In a tool changer, a fork lowers one tool pocket at a time by the pocket's pin. When the arm pushes a tool up into the lowered pocket, the pin must not rise by more than about 1 mm. This part stops it.

The fork is 39.7 mm wide. Above the pin's centre its front has a recess, 8 mm deep and 20 mm high, with two M4 threads 13.5 mm above that centre and 10 mm to each side. The pin is 12 mm across and enters 7 mm.

With the fork up, the carousel turns and its pins pass sideways through the fork, on an arc of radius 268 mm whose centre is above. They must not touch. Other parts of the pockets sweep past, 3.3 mm in front of the fork's face. The fork itself runs in a 41 mm gap.

An air cylinder holds the fork down with 295 N, the most that the pin can press. Make 400 a year.

This is a small bar across the recess, with its lower edge as the stop.

That edge is straight and lies 7 mm above the pin's centre. The pin's radius is 6 mm, so it can rise by 1 mm. The passing pins follow an arc, though, and at the ends of the straight edge, 15.85 mm from the middle, they stand higher by 268 − √(268² − 15.85²) = 0.47 mm. That leaves 0.5 mm, so the straight edge clears them and no curve has to be milled. Corners rounded by 4 mm lead them in.

The bar is 39.7 mm long, like the fork's width, 13 mm high, and 8 mm thick to fill the recess. The heads of both M4 screws are sunk 4 mm, flush with the front, with 4 mm of steel left under them. Each screw has to hold 295 / 2 = 148 N.

It is milled from C45 flat bar, which stands the screws' pressure on that thin seat, and blackened.

The model, in build123d:

```python
"""Pocket fork jaw. It holds the lowered pocket down while the arm pushes a tool in.
The origin lies on the carousel's axis, TRACK_R above the pin's centre; y points up, and z into the fork, whose front is at TRACK_FACE."""

import math
from functools import cache
from build123d import *

Z_TRAVEL = 394
TABLE_TOP = 770
SPINDLE_Y, NOSE_GAP = 765, 152  # spindle axis; least distance from nose to table
NOSE_Z = TABLE_TOP + NOSE_GAP + Z_TRAVEL
CLEARANCE = {4: 4.5, 5: 5.5, 6: 6.6, 8: 9, 10: 11, 12: 13.5, 14: 15.5, 16: 17.5}
CAP_HEAD = {4: (7, 3), 5: (8.5, 4), 6: (10, 5), 8: (13, 6), 10: (16, 8), 12: (18, 10), 14: (21, 12), 16: (24, 14)}  # ISO 4762: head, key
BUTTON_HEAD = {4: (7.6, 2.2, 2.5), 5: (9.5, 2.75, 3), 6: (10.5, 3.3, 4), 8: (14, 4.4, 5)}  # ISO 7380: head, height, key
CUT = Mode.SUBTRACT
RIGHT = (1, 0, 0)
BACK = (0, 1, 0)


def spot(axis, w, u=0, v=0):
    return Vector({"X": (w, u, v), "Y": (u, w, v), "Z": (u, v, w)}[axis])


def rect(u0, u1, v0, v1, r=0):
    """Its edges are numbered bottom, right, top, left."""
    return [(u0, v0, r), (u1, v0, r), (u1, v1, r), (u0, v1, r)]


def contour(points, lay, closed=True):
    """A wire through (u, v) or (u, v, corner radius); lay puts a point into space."""
    corners = []
    for k, (u, v, *r) in enumerate(points):
        p = Vector(u, v)
        if r and r[0]:
            a, b = ((Vector(*points[j % len(points)][:2]) - p).normalized() for j in (k - 1, k + 1))
            half = math.acos(a.dot(b)) / 2
            corner = [p + a * (r[0] / math.tan(half)), p + (a + b).normalized() * (r[0] / math.sin(half) - r[0]), p + b * (r[0] / math.tan(half))]
        else:
            corner = [p]
        corners.append([lay(q.X, q.Y) for q in corner])
    edges = []
    for k, corner in enumerate(corners):
        if len(corner) == 3:
            edges.append(Edge.make_three_point_arc(*corner))
        onward = corners[(k + 1) % len(corners)][0]
        if (closed or k < len(corners) - 1) and (onward - corner[-1]).length > 1e-6:
            edges.append(Edge.make_line(corner[-1], onward))
    return Wire(edges)


def prism(axis, a, b, *outlines, mode=Mode.ADD):
    """Extrudes sketches along an axis from a to b."""
    add([Solid.extrude(Face(contour(o, lambda u, v: spot(axis, a, u, v))), spot(axis, b - a)) for o in outlines], mode=mode)


def block(x0, x1, y0, y1, z0, z1, r=0, mode=Mode.ADD):
    prism("Z", z0, z1, rect(x0, x1, y0, y1, r), mode=mode)


def turned(*profile, mode=Mode.ADD):
    """Revolves (radius, z) about Z."""
    add(Solid.revolve(Face(contour(profile, lambda r, z: Vector(r, 0, z))), 360, Axis.Z), mode=mode)


def circle(d, n, start=0, centre=(0, 0)):
    """n places on a pitch circle."""
    return [polar(d / 2, start + 360 * k / n, centre) for k in range(n)]


def polar(r, angle, centre=(0, 0)):
    return centre[0] + r * math.cos(math.radians(angle)), centre[1] + r * math.sin(math.radians(angle))


def grid(us, vs):
    return [(u, v) for u in us for v in vs]


def hexagon(across_flats, centre=(0, 0)):
    return circle(across_flats / math.cos(math.radians(30)), 6, 0, centre)


def frame(origin, z_dir, x_dir=None):
    return Plane(origin, x_dir=x_dir, z_dir=z_dir).location


@cache
def make_cap_screw(d, length):
    head, key = CAP_HEAD[d]
    with BuildPart() as screw:
        turned((0, -length), (d / 2 - 0.6, -length), (d / 2, 0.6 - length), (d / 2, 0), (head / 2, 0), (head / 2, 0.9 * d), (head / 2 - 0.1 * d, d), (0, d))
        prism("Z", 0.45 * d, d, hexagon(key), mode=CUT)
    return screw.part


@cache
def make_button_screw(d, length):
    head, high, key = BUTTON_HEAD[d]
    with BuildPart() as screw:
        turned((0, -length), (d / 2 - 0.5, -length), (d / 2, 0.5 - length), (d / 2, 0), (head / 2, 0), (head / 2, 0.15 * high), (0.45 * head, 0.4 * high), (0.21 * head, high), (0, high))
        prism("Z", 0.4 * high, high, hexagon(key), mode=CUT)
    return screw.part


class Screws:
    """A pattern of like screws. Their heads bear at `at` on the axis, on the side that its sign gives ("+Z": from above)."""

    def __init__(self, d, length, side, at, points, within=Location(), button=False):
        self.d, self.length, self.button = d, length, button
        self.places = [within * frame(spot(side[1], at, *p), spot(side[1], int(side[0] + "1"))) for p in points]
        self.way = tuple(round(v, 4) for v in Plane(self.places[0]).z_dir)
        self.bought = {"bought": f"ISO7380 M{d}x{length}", "finish": "zinc steel"} if button else {"bought": f"ISO4762 M{d}x{length}"}

    def copies(self):
        screw = (make_button_screw if self.button else make_cap_screw)(self.d, self.length)
        return [place * screw for place in self.places]

    def cutters(self, d, z0, z1, origin):
        return [Solid.make_cylinder(d / 2, z1 - z0, Plane(origin.inverse() * place * Pos(0, 0, z0))) for place in self.places]


def drill(*patterns, origin=Location(), sink=0):
    """Clearance holes, with counterbores `sink` deep. origin: where the piece stands in the machine."""
    add([c for s in patterns for c in s.cutters(CLEARANCE[s.d], -s.length, 0, origin)], mode=CUT)
    if sink:
        add([c for s in patterns for c in s.cutters(CAP_HEAD[s.d][0] + 1, 0, sink, origin)], mode=CUT)


ARM_SWING = 41  # from its park to the tools; spindle and pockets turn their keys that far to meet the arm's
ARM_R = 250
POCKET_X, POCKET_Y = polar(2 * ARM_R, 90 + ARM_SWING, (0, SPINDLE_Y))
POCKET_R = 344
POCKET_STROKE = 200
POCKET_PIN = 76
CAROUSEL_Z = NOSE_Z + POCKET_STROKE + POCKET_R
CAROUSEL = frame((POCKET_X, POCKET_Y, CAROUSEL_Z), RIGHT, BACK)  # x to the rear, y up, z to the right, from the tools' plane
TRACK_R = POCKET_R - POCKET_PIN
TRACK_FACE = 32
FORK_JAW_SCREWS = Screws(4, 12, "-Z", TRACK_FACE + 4, grid((-10, 10), [13.5 - TRACK_R]), CAROUSEL)
FORK_HALF = 19.85

with BuildPart() as jaw:
    block(-FORK_HALF, FORK_HALF, 7 - TRACK_R, 20 - TRACK_R, TRACK_FACE, TRACK_FACE + 8, r=4)
    drill(FORK_JAW_SCREWS, origin=CAROUSEL, sink=4)

result = jaw.part
```
